Under the nose of an underwater vehicle hangs an acoustic transducer, 38 mm in diameter and reaching 48 mm below the skin, that needs a guard for when the vehicle is set down on a hard floor and 215 N lands there. The guard is held at two M4-tapped studs, 56 mm ahead of and behind the transducer's axis, whose flat ends stand 8 mm below the skin with 7.2 mm of thread, and it may reach 67 mm below the skin, level with the lower rudder. Sound leaves the transducer sideways and should be shaded as little as possible; the guard lives in sea water, and 25 a year are built.

A single bridge fore and aft protects the transducer and leaves both sides open to the sound. I laser-cut a strip of 5052-H32, 16 mm wide and 4 mm thick, make four bends and hard anodise it. The alloy bends well and stands sea water.

The bridge is 68 mm wide inside, which leaves 15 mm on each side of the transducer, and its floor hangs about 7 mm below it. The outer face ends 59 mm below the skin. Each leg shades about 26° of the circle.

With 215 N on the middle of the floor, taken as a free beam of 72 mm, the bending stress is 215 x 72 / 4 / 42.7 = 91 MPa. The sheet yields at about 190. A narrower strip would shade less but bring this closer to yield.

The feet sit flat on the stud ends. Their holes are counterbored to leave 2 mm under the head, so an M4 x 8 button screw reaches 6 mm into the stud without bottoming.

The model, in CadQuery:

```python
"""Transducer guard.

X runs fore and aft and Z up. The origin is on the transducer's axis, at the floor's inner face, 55 mm below the skin.
"""

import cadquery as cq

GUARD_HALF = 34
GUARD_DEPTH = 47
GUARD_FOOT = 64
GUARD_WIDTH = 16
GUARD_THICK = 4
GUARD_BEND = 6
GUARD_SCREWS, GUARD_HOLE, GUARD_SEAT, GUARD_SEAT_D = (-56, 56), 5, 2, 9  # counterbored, to leave 2 under the head of an M4 x 8 screw


def hat(half, height, brim, thick, bend, width):
    """A hat section of sheet: its floor's inner face at 0 and half wide each way, its brims' far face at height."""
    right = [(half, 0), (half, height), (brim, height), (brim, height - thick), (half + thick, height - thick), (half + thick, -thick)]
    body = cq.Workplane("XZ").polyline(right[::-1] + [(-x, y) for x, y in right]).close().extrude(width / 2, both=True)
    for corners, radius in (((right[0], right[4]), bend), ((right[1], right[5]), bend + thick)):
        body = (
            body.edges("|Y")
            .filter(lambda e: any(abs(abs(e.Center().x) - x) < 0.01 and abs(e.Center().z - z) < 0.01 for x, z in corners))
            .fillet(radius)
        )
    return body


# the brims' undersides, looking down
seats = cq.Plane(origin=(0, 0, GUARD_DEPTH - GUARD_THICK), xDir=(1, 0, 0), normal=(0, 0, -1))

result = (
    hat(GUARD_HALF, GUARD_DEPTH, GUARD_FOOT, GUARD_THICK, GUARD_BEND, GUARD_WIDTH)
    .copyWorkplane(cq.Workplane(seats))
    .pushPoints([(x, 0) for x in GUARD_SCREWS])
    .cboreHole(GUARD_HOLE, GUARD_SEAT_D, GUARD_THICK - GUARD_SEAT)
)
```
